A conical steel hopper hangs from two stays, one on each side, and under load these squeeze it out of round. A strut across the inside must hold the walls apart. Measure from the middle of its horizontal axis. The walls there, 2 mm sheet with a 3 mm doubler welded inside, are 763.5 mm apart between the doublers and lean outward at 30 degrees from upright, so the gap widens towards the top. On each wall, bolts with 30 mm washers sit 33 mm above and 47 mm below the axis, measured along the slope. The squeeze is at most 1,400 N, half the weight of the full hopper, and doubles in ruts. Users may also rest a 25 kg bag on the strut while they fill. Granular fertilizer pours past it, and it is hosed down. 600 a year.

A round tube resists squeezing well for its weight and gives granules no ledge to lie on. I take 25 x 2 mm in S235.

As a strut 763 mm long it buckles at about 34 kN, far above 2,800 N. The bag is the harder load: 250 N at mid-span gives 48 N m, or 62 MPa.

The washers limit the diameter. On the sloping wall a 25 mm tube reaches 14.4 mm up from its axis, which leaves 3.5 mm to the upper washer. A 30 mm tube would leave under 1 mm, too little for a weld.

Both ends are sawn at 30 degrees, so the top is 777 mm long and the underside 748 mm. The cuts leave a few tenths of a millimetre at each wall, so the tube drops in without force. Welding all round then closes the ends against water and fertilizer, and the strut is coated with the hopper.

The part in CadQuery (millimetres):

```python
"""Hopper strut. Built along z, with x up; its ends are mitred to the doublers, which close them when they are welded all round."""

import math
import cadquery as cq

THIN = 2
SHEET = 3
CONE_ANGLE = 30
FLOOR_Z = 412
FLOOR_R = 100
STRUT_Z, STRUT_D, STRUT_WALL = 910, 25, 2  # tube across the cone, which the loaded stays would squeeze oval


def tan(angle):
    return math.tan(math.radians(angle))


def cone_r(z):
    return FLOOR_R + (z - FLOOR_Z) * tan(CONE_ANGLE)


STRUT_HALF = math.sqrt((cone_r(STRUT_Z) - (THIN + SHEET) / math.cos(math.radians(CONE_ANGLE))) ** 2 - (STRUT_D / 2) ** 2) - 0.2

long_half = STRUT_HALF + STRUT_D * tan(CONE_ANGLE)
short_half = STRUT_HALF - STRUT_D * tan(CONE_ANGLE)

# side view of the mitred length, wider than the tube
mitre = (
    cq.Workplane("XZ")
    .polyline([
        (-STRUT_D, -short_half),
        (STRUT_D, -long_half),
        (STRUT_D, long_half),
        (-STRUT_D, short_half),
    ])
    .close()
    .extrude(STRUT_D, both=True)
)

strut = (
    cq.Workplane("XY")
    .circle(STRUT_D / 2)
    .circle(STRUT_D / 2 - STRUT_WALL)
    .extrude(STRUT_HALF + STRUT_D, both=True)
    .intersect(mitre)
)

result = strut
```
